Bare wire legs look wrong on a bush plane. We want a cover that the owner snaps on each leg with a thumb, from the outer side, and pulls off again for packing.

The leg is 1.5 mm steel wire. Measure along it from the upper bend: it is straight from 1 to 45 mm, then bends outward into the axle. The tyre's inner face is only 2.7 mm outboard of that lower bend, so stay at least 5 mm short of it. The cover should be wide at the top and narrow at the wheel.

It sees grass, knocks and propeller wash but carries no landing load, and it must not rattle or swing round the wire. The legs mirror each other, and one design should fit both. That makes 60,000 a year, two for each plane.

Snap hooks this small have to stretch a good deal, so I mould the cover in polypropylene. The blade is 0.8 mm thick and 33 mm long, tapering from 15 to 6 mm, and fits well inside the straight part of the leg.

Two pairs of hooks, each 7 mm long, grip the wire. Their tips stand 0.9 mm apart, so each opens 0.3 mm as the 1.5 mm wire passes. On a 3.9 mm arm that is about 2.5% strain. Behind the tips the gap is 1.3 mm, a 0.2 mm squeeze that stops rattling and swinging. Two rests, near the ends, hold the wire's axis 3.3 mm off the blade, which gives the hooks that length to bend.

Each pair stands over a window in the blade. The tool reaches through it to form the barbs, so no slides are needed. The piece is symmetrical about the wire and serves both legs.

The part in CadQuery (millimetres):

```python
"""Gear fairing. x runs down the leg from the cover's wide end, which sits 6 mm below the upper bend; the wire's axis is y = z = 0, and the blade lies outboard of it, toward -z. The wire lies on two rests, under two pairs of hooks that are moulded through windows."""

import math
import cadquery as cq

DRAFT = 1
GEAR_D = 1.5
FAIRING_L = 33
FAIRING_TOP = 15
FAIRING_FOOT = 6
FAIRING_T = 0.8
FAIRING_OFF = 3.3
CLIP_X, CLIP_L, CLIP_BARB, CLIP_H, CLIP_GRIP, REST_X = (8, 24), 7, 0.3, 1.5, 0.2, (2.5, 30)


def tan(angle):
    return math.tan(math.radians(angle))


CLIP_HALF = (GEAR_D - CLIP_GRIP) / 2
CLIP_ROOT = CLIP_HALF + FAIRING_OFF * tan(DRAFT)
CLIP_LEDGE = math.sqrt((GEAR_D / 2) ** 2 - (GEAR_D / 2 - CLIP_BARB) ** 2)

tip, back = GEAR_D / 2 - CLIP_BARB, CLIP_HALF + FAIRING_T
blade = (
    cq.Workplane("XY", origin=(0, 0, -FAIRING_OFF))
    .polyline([(0, -FAIRING_TOP / 2), (FAIRING_L, -FAIRING_FOOT / 2), (FAIRING_L, FAIRING_FOOT / 2), (0, FAIRING_TOP / 2)])
    .close()
    .extrude(-FAIRING_T)
    .edges("|Z")
    .fillet(2)
)
windows = (
    cq.Workplane("XY", origin=(0, 0, -FAIRING_OFF))
    .pushPoints([(x, 0) for x in CLIP_X])
    .rect(CLIP_L, 2 * CLIP_ROOT)
    .extrude(-FAIRING_T)
)
hook = (
    cq.Workplane("YZ")
    .polyline([(CLIP_ROOT, -FAIRING_OFF), (back + 0.1, -FAIRING_OFF), (back, CLIP_H), (CLIP_HALF + 0.1, CLIP_H), (tip, CLIP_LEDGE + 0.1), (tip, CLIP_LEDGE),
               (CLIP_HALF, CLIP_LEDGE), (CLIP_HALF, 0)])
    .close()
    .extrude(CLIP_L / 2, both=True)
)
rests = (
    cq.Workplane("XY", origin=(0, 0, -FAIRING_OFF))
    .pushPoints([(x, 0) for x in REST_X])
    .box(FAIRING_T, 2 * back, FAIRING_OFF - GEAR_D / 2, centered=(True, True, False))
)

fairing = blade.cut(windows).union(rests)
for x in CLIP_X:
    fairing = fairing.union(hook.translate((x, 0, 0))).union(hook.mirror("XZ").translate((x, 0, 0)))

result = fairing
```
